Cardboard dust must be kept out of a lifting column where its moving tube leaves the fixed one. The part lies on a 163 mm square lid and surrounds the tube, which travels 900 mm at 100 mm/s. Measured from the tube's axis, the tube is 129 mm square with 14 mm corner radii. On two opposite sides it has a recess 74 mm wide, down to 39 mm from the axis, and in each recess stands a steel rail 23 mm wide that reaches out to 59 mm. Each flank of the rail is hollowed by up to 3 mm between 43 and 53 mm from the axis, its two outer edges are bevelled by 2 mm, and its outer face has a screw hole 11 mm wide every 60 mm, with the screw's head 3 mm below the face. Four flush screw heads of 18 mm diameter at (±71, ±71) in the lid must stay accessible. At its lowest, the plate on top of the tube stops 34 mm above the lid, and 25 mm must remain free for fingers. The hall is dry, and 500 a year are needed.

Felt suits a dry, dusty slide. It catches fibres and does no harm where the tube or a rail brushes it. A moulded rubber lip would need a tool for this odd outline, while felt is cut with a cheap steel-rule die.

The opening is drawn 0.5 mm inside the outline of tube and rails, with a tongue into each recess and a notch round the rail. A plain square hole would leave both recesses open to dust.

The felt keeps dust out only where it touches. An opening 0.2 mm outside the tube, with a plain notch for each rail, would leave gaps all round: about 1.3 mm at the rails' bevelled edges, and up to 3.2 mm in the hollows of the rails' flanks, where the ball tracks are. So the notch follows the hollows and bevels too, and the felt overlaps tube and rails by at least 0.5 mm everywhere. Once glued on, it gets a few drops of oil at the rails, as dry felt would draw the grease from their ball tracks.

The rails' screw holes are wider than the felt is thick and would carry dust past it. The rails' designer is therefore asked for a flush plastic cap in each hole, 11 mm wide and at most 3 mm thick.

The outside is 150 mm square, so about 10 mm of felt lies along the straight sides for gluing. Corners of 36 mm radius pass just inside the screw heads, so the lid can be unscrewed with the felt in place. The felt is 5 mm thick, which leaves 29 mm under the lowered plate, more than the 25 mm for a finger. The ring is uncut and is slipped over the tube before the plate goes on.

The model, in FreeCAD:

```python
"""Wiper."""

import FreeCAD as App
import Part
from FreeCAD import Vector

OUTER = 163
OUTER_WALL = 7
INNER = 129
INNER_ROUND = 14
WIPER_T = 5
WIPER = 150
WIPER_GRIP = 0.5  # the felt overlaps tube and rails by this
GUIDE_H = 36
RAIL_W = 23
RAIL_H = 22
RAIL_SUNK = 2
BED = 1.5
RECESS_W = 74
WALL_X = OUTER / 2 - OUTER_WALL
RAIL_X = WALL_X - BED - GUIDE_H
RECESS_X = RAIL_X + RAIL_SUNK


def rectangle(xs, ys, *corner):
    return [(xs[i], ys[j], *corner) for i, j in ((0, 0), (1, 0), (1, 1), (0, 1))]


def path(points):
    """A closed outline through (x, y) or (x, y, r), where r rounds a square corner."""
    corners = []
    for k, (x, y, *corner) in enumerate(points):
        here = Vector(x, y, 0)
        if not corner:
            corners.append((here, None, here))
            continue
        r = corner[0]
        back, on = ((Vector(*points[i % len(points)][:2], 0) - here).normalize() for i in (k - 1, k + 1))
        centre = here + (back + on) * r
        middle = centre - (back + on).normalize() * r
        corners.append((here + back * r, middle, here + on * r))

    edges = []
    for k, (start, middle, end) in enumerate(corners):
        if middle:
            edges.append(Part.Arc(start, middle, end).toShape())
        edges.append(Part.LineSegment(end, corners[(k + 1) % len(corners)][0]).toShape())
    return Part.Wire(edges)


def plate(outline, thickness, cutouts=()):
    piece = Part.Face(path(outline)).extrude(Vector(0, 0, thickness))
    for cutout in cutouts:
        piece = piece.cut(Part.Face(path(cutout)).extrude(Vector(0, 0, thickness)))
    return piece


def mirrored_round(points):
    """An outline's half, and the same turned by 180 degrees."""
    return points + [(-x, -y, *corner) for x, y, *corner in points]


def inner_section(gap=0.0):
    """The inner tube's outside, with a recess for the guide on each side. With a gap, it goes round the rails too; a negative gap lies inside both."""
    h, x, y, w, crown = INNER / 2 + gap, RECESS_X + gap, RECESS_W / 2 - gap, RAIL_W / 2 + gap, RAIL_X + RAIL_H + gap
    # The hollow's slopes also move along x, so that they keep the gap
    flank = [(x, w), (RAIL_X + 6 + gap / 2, w), (RAIL_X + 9 + gap / 2, w - 3), (RAIL_X + 13 - gap / 2, w - 3), (RAIL_X + 16 - gap / 2, w), (crown - 2, w), (crown, w - 2)]
    rail = [(a, -b) for a, b in flank] + flank[::-1] if gap else []
    return mirrored_round([(h, -h, INNER_ROUND + gap), (h, -y, 3), (x, -y, 1.5), *rail, (x, y, 1.5), (h, y, 3), (h, h, INNER_ROUND + gap)])


WIPER_OUTLINE = rectangle((-WIPER / 2, WIPER / 2), (-WIPER / 2, WIPER / 2), 36)
WIPER_CUTOUTS = [inner_section(-WIPER_GRIP)]


def make_wiper():
    return plate(WIPER_OUTLINE, WIPER_T, WIPER_CUTOUTS)


result = make_wiper()
Part.show(result)
```
